- The web shuts the rear of a drone's tail panel, ahead of two hinged control surfaces, and carries their hinges.
- Datum: hinge line at mid-span.
- Its rear face lies 16 mm ahead of the hinge line. There the skins' inner faces are 22.1 mm apart, symmetrical about the hinge line.
- End fittings begin 338 mm to each side of mid-span.
- Four ribs, 2 mm thick, meet it at ±70 and ±200 mm. Each has a tab 10 mm high, centred on the hinge line's level.
- Three hinge lugs with feet 30 × 16 mm are bonded to its rear face, at 0 and ±270 mm.
- Two servo frames are bonded to its front face, around ±270 mm.
- Load: up to 220 N fore and aft at each outer lug, from a servo's peak at full throw.
- 120 a year, outdoors.

Hinge lugs, ribs, skins and servo frames all meet here, so the web must above all be good to glue. Birch plywood is, and a laser cuts outline and slots in one pass. It is 2 mm thick and varnished against damp, except on its two long edges, in its slots and under lugs and servo frames, where the glue needs bare wood.

The height is 21.8 mm, which leaves 0.15 mm of glue under each skin at the rear face and, as the skins diverge forward, nearly 0.4 mm at the front face. These two long bonds matter: a strip this thin could not carry 220 N as a free beam, but it is held along both edges only 22 mm apart. Over a lug's foot the load is 220 / 480 = 0.46 MPa.

Four closed slots, 2.2 × 10.2 mm, take the ribs' tabs. They set the rib spacing without a jig and leave 5.8 mm of wood above and below. At 668 mm long, the web ends 4 mm short of the fittings on each side.

The model, in OpenSCAD:

```openscad
// Tail web.
//
// x points forward from the middle of its thickness, 17 mm ahead of the hinge line; y runs along the span from mid-span, and z = 0 is the hinge line's level.

$fn = 96;

BOND = 0.15;  // glue line
WING_SKIN = 0.4;
EDGE_GAP = 0.12;
RIB = 2;
RIB_TAB = 10;
FLAP_CHORD = 66;
WEB_X = 16;
TAIL_CHORD = 320;
TAIL_THICK = 0.13;
TAIL_HINGE_X = FLAP_CHORD - TAIL_CHORD;
TAIL_RIB_STATIONS = [-200, -70, 70, 200];
TAIL_WEB_HALF = 334;

slot_width = RIB + 0.2;
eps = 0.01;

// Height of the upper face at a fraction s of the chord behind the leading edge; the lower face mirrors it.
function foil_z(chord, s, thick, skin) =
    chord * 5 * thick * (0.2969 * sqrt(s) - 0.126 * s - 0.3516 * pow(s, 2) + 0.2843 * pow(s, 3) - 0.1036 * pow(s, 4))  // NACA four-digit
    + (skin + EDGE_GAP) * s;

function tail_face(x) = foil_z(TAIL_CHORD, (-TAIL_HINGE_X - x) / TAIL_CHORD, TAIL_THICK, WING_SKIN);

web_top = tail_face(WEB_X) - (WING_SKIN + BOND);

difference() {
    cube([RIB, 2 * TAIL_WEB_HALF, 2 * web_top], center = true);
    for (y = TAIL_RIB_STATIONS)
        translate([0, y, 0])
            cube([RIB + 2 * eps, slot_width, RIB_TAB + 0.2], center = true);
}
```
